Needed: the motor gear for a robot's swivel drive, 1,500 a year. Positions are measured along the motor shaft from its 25 mm shoulder.

- Shaft: 19 mm, ending at 31 mm, with a 6 mm key that stands 2.5 mm proud.
- Mating wheel: module 1.5, 94 teeth, 20° pressure angle, its axis 90 mm away. Its teeth lie from 14 to 28 mm.
- A fixed disc of 75 mm radius about the wheel's axis has its face at 30 mm.
- The gear goes in with the motor, through a 46 mm hole.
- Torque 7.2 N m at peak, both ways, at up to 3,330 rpm, with frequent reversals.
- It runs in grease and must not creep along the shaft.

The axes' distance and the wheel fix 2 × 90 / 1.5 − 94 = 26 teeth. The tip circle is 42 mm and passes the 46 mm hole.

Peak tooth force is 7.2 / 0.0195 = 370 N. On the wheel's 14 mm face that bends the teeth by about 370 / (14 × 1.5 × 0.35) = 50 N/mm², so wear under constant reversal decides. I choose 16MnCr5, hobbed and case-hardened on the teeth, with the bore ground afterwards.

The gear seats on the shaft's shoulder and is 28 mm long, which leaves 2 mm to the fixed disc that its teeth overlap. The teeth are 16 mm wide, so they cover the wheel's full face. The rest is a plain 34 mm hub, inside the root circle, so the hob runs out freely. An M5 set screw in the hub presses on the key and stops creep.

The part in build123d (millimetres):

```python
"""Swivel pinion. Case-hardened; keyed to the swivel motor, and seated against its shaft's shoulder.
z = 0 is the toothed end, 28 mm from that shoulder, and z runs back toward it."""

from dataclasses import dataclass
from math import acos, cos, degrees, pi, radians, sin, tan
from build123d import *

def up(z, x=0, y=0):
    return Plane((x, y, z), (1, 0, 0), (0, 0, 1))


def front(x, y=0, z=0):
    return Plane((x, y, z), (0, 1, 0), (1, 0, 0))


def polar(r, angle):
    return r * cos(radians(angle)), r * sin(radians(angle))


def ring(count, d, first=0):
    return [polar(d / 2, first + 360 * k / count) for k in range(count)]


CENTRE = ((0, 0),)


@dataclass(frozen=True)
class Bore:
    """Round holes that go into a face, with a lead-in chamfer."""
    face: Plane
    d: float
    depth: float
    lead: float = 0
    spots: tuple = CENTRE


FIT = 0.04  # off the tip circle's diameter


@dataclass(frozen=True)
class Servo:
    """AC servo motor with a spring-applied 24 V brake and a 17-bit absolute encoder."""
    watts: int
    torque: float  # rated, N m; three times that at peak
    amps: float
    frame: float
    length: float
    flange: float
    pilot: float
    circle: float
    m: int
    shaft: float
    shaft_l: float
    grams: int
    socket_h: float = 6
    collar: float = 0  # a shoulder on the shaft, so far out from the flange

    @property
    def keyed(self):
        return self.shaft > 12

    @property
    def holes(self):
        return ring(4, self.circle, 45)

    @property
    def brake_at(self):
        return -round(0.5 * self.length)

    @property
    def encoder_at(self):
        return -round(0.72 * self.length)

    @property
    def power_socket(self):
        return self.frame / 2 + self.socket_h, 0, (self.brake_at + self.encoder_at) / 2

    @property
    def signal_socket(self):
        return self.frame / 2 + self.socket_h, 0, self.encoder_at - self.frame / 5


J1_SERVO = Servo(750, 2.4, 4.0, 80, 149, 8, 70, 90, 5, 19, 35, 3100, collar=4)
KEY_W, KEY_RISE = 6, 2.5  # DIN 6885 key on the 19 mm shafts


@dataclass(frozen=True)
class Reducer:
    """A gear unit with its own output bearing. Steps are (diameter, end), from the output face toward the input."""
    ratio: float
    output: tuple
    case_from: float
    case: tuple
    hollow: float  # the bore of the output, which the input runs in
    grams: tuple  # case, output, input
    torque: tuple  # that it bears without end, and while speeding up, N m
    cranks: tuple = ()  # the crankshafts' bores, which lead grease through the output: diameter and spots
    dowel: tuple = ()  # its spot on the output face

    @property
    def flange(self):
        """Diameter, start and end of the case's widest step."""
        k = max(range(len(self.case)), key=lambda i: self.case[i][0])
        return self.case[k][0], self.case[k - 1][1] if k else self.case_from, self.case[k][1]

    @property
    def spigot(self):
        return self.case[-1]


J1_GEAR = Reducer(32.5, ((150, 70),), 8, ((182, 30), (222, 52), (182, 66)), 74, (6100, 7300, 1200), (490, 1225), (26, ring(2, 108, 45)), polar(60, 135))  # hollow cycloidal, size 50
J1_Z = 80  # the reducer's output face
TURRET_FLOOR = 184
SWIVEL_MODULE = 1.5
PINION_TEETH = 26
GEAR_GAP = 2  # pinion and centre gear run so far above the reducer's fixed output
PINION_W, PINION_HUB, PINION_Z = 16, 34, J1_Z + J1_GEAR.output[0][1] + GEAR_GAP
PINION_L = TURRET_FLOOR - J1_SERVO.collar - PINION_Z
HIGH = (Align.CENTER, Align.CENTER, Align.MAX)


def cut(*bores):
    for b in bores:
        with Locations(b.face), Locations(*b.spots):
            Cylinder(b.d / 2, b.depth, align=HIGH, mode=Mode.SUBTRACT)
            if b.lead:
                Cone(b.d / 2, b.d / 2 + b.lead, b.lead, align=HIGH, mode=Mode.SUBTRACT)


def outline(face, points, corner=0):
    turning = sum(a[0] * b[1] - a[1] * b[0] for a, b in zip(points, [*points[1:], points[0]]))
    with BuildSketch(face) as sketch:
        Polygon(*(points if turning > 0 else points[::-1]), align=None)
        if corner:
            fillet(sketch.vertices(), corner)
    return sketch.sketch


def steps(start, sizes, edge=0.5, inside=False):
    """The (radius, z) line along stepped diameters, each given with its end; outer corners are chamfered, and the step down from a fit is a cone."""
    way, line, z = -1 if inside else 1, [], start
    for k, (d, end) in enumerate(sizes):
        before = d and (k == 0 or way * (d - sizes[k - 1][0]) > 2 * edge)
        after = d and (k == len(sizes) - 1 or way * (d - sizes[k + 1][0]) > 2 * edge)
        line += [(d / 2 - way * edge, z), (d / 2, z + edge)] if before and edge else [(d / 2, z)]
        line += [(d / 2, end - edge), (d / 2 - way * edge, end)] if after and edge else [(d / 2, end)]
        if k + 1 < len(sizes) and 0 < way * (d - sizes[k + 1][0]) < 0.3:
            line[-1] = (d / 2, end - 1)
        z = end
    return line


def bores(start, sizes, edge=0.5):
    return steps(start, sizes, edge, inside=True)


def turned(outside, inside=None, mode=Mode.ADD):
    """A body of revolution about z between two (radius, z) lines."""
    inside = inside or [(0, outside[0][1]), (0, outside[-1][1])]
    revolve(outline(Plane.XZ, [*outside, *inside[::-1]]), Axis.Z, mode=mode)


def keyway(r, start, end):
    with Locations((0, 0, start)):
        Box(r + KEY_RISE + 0.3, KEY_W, end - start, align=(Align.MIN, Align.CENTER, Align.MIN), mode=Mode.SUBTRACT)


def flank(module, teeth, backlash):
    """(radius, half angle) at the root and at three points of an involute tooth of 20 degrees."""
    pitch = module * teeth / 2
    base, root, tip = pitch * cos(radians(20)), pitch - 1.25 * module, pitch + module
    involute = lambda r: tan(acos(base / r)) - acos(base / r)
    half = lambda r: degrees((pi * module / 2 - backlash) / (2 * pitch) + involute(pitch) - involute(r))
    low = max(base, root + 0.1 * module)
    return [(root, half(low)), *[(r, half(r)) for r in (low, (low + tip) / 2, tip)]]


def toothed(face, teeth, side, first=0):
    """A wheel's outline from one flank; the first tooth stands at that angle."""
    rising, falling = ([polar(r, first + way * a) for r, a in side] for way in (-1, 1))
    with BuildLine(mode=Mode.PRIVATE) as tooth:
        Line(*rising[:2])
        ThreePointArc(*rising[1:])
        Line(rising[-1], falling[-1])
        ThreePointArc(*falling[1:])
        Line(*falling[:2])
        Line(falling[0], polar(side[0][0], first + 360 / teeth - side[0][1]))
    with BuildSketch(face) as sketch:
        add(Face(Wire([edge.rotate(Axis.Z, 360 * k / teeth) for k in range(teeth) for edge in tooth.edges()])))
    return sketch.sketch


def spur(module, teeth, start, end, first=0):
    extrude(toothed(up(start), teeth, flank(module, teeth, 0.08 * module), first), end - start, dir=(0, 0, 1))


PINION_BLANK = steps(0, [(SWIVEL_MODULE * (PINION_TEETH + 2) - FIT, PINION_W), (PINION_HUB, PINION_L)])
PINION_SCREW = Bore(front(PINION_HUB / 2, 0, (PINION_W + PINION_L) / 2), 5, PINION_HUB / 2)

with BuildPart() as pinion:
    spur(SWIVEL_MODULE, PINION_TEETH, 0, PINION_L)
    turned(PINION_BLANK, mode=Mode.INTERSECT)
    turned(bores(0, [(J1_SERVO.shaft, PINION_L)]), mode=Mode.SUBTRACT)
    keyway(J1_SERVO.shaft / 2, 0, PINION_L)
    cut(PINION_SCREW)

result = pinion.part
```
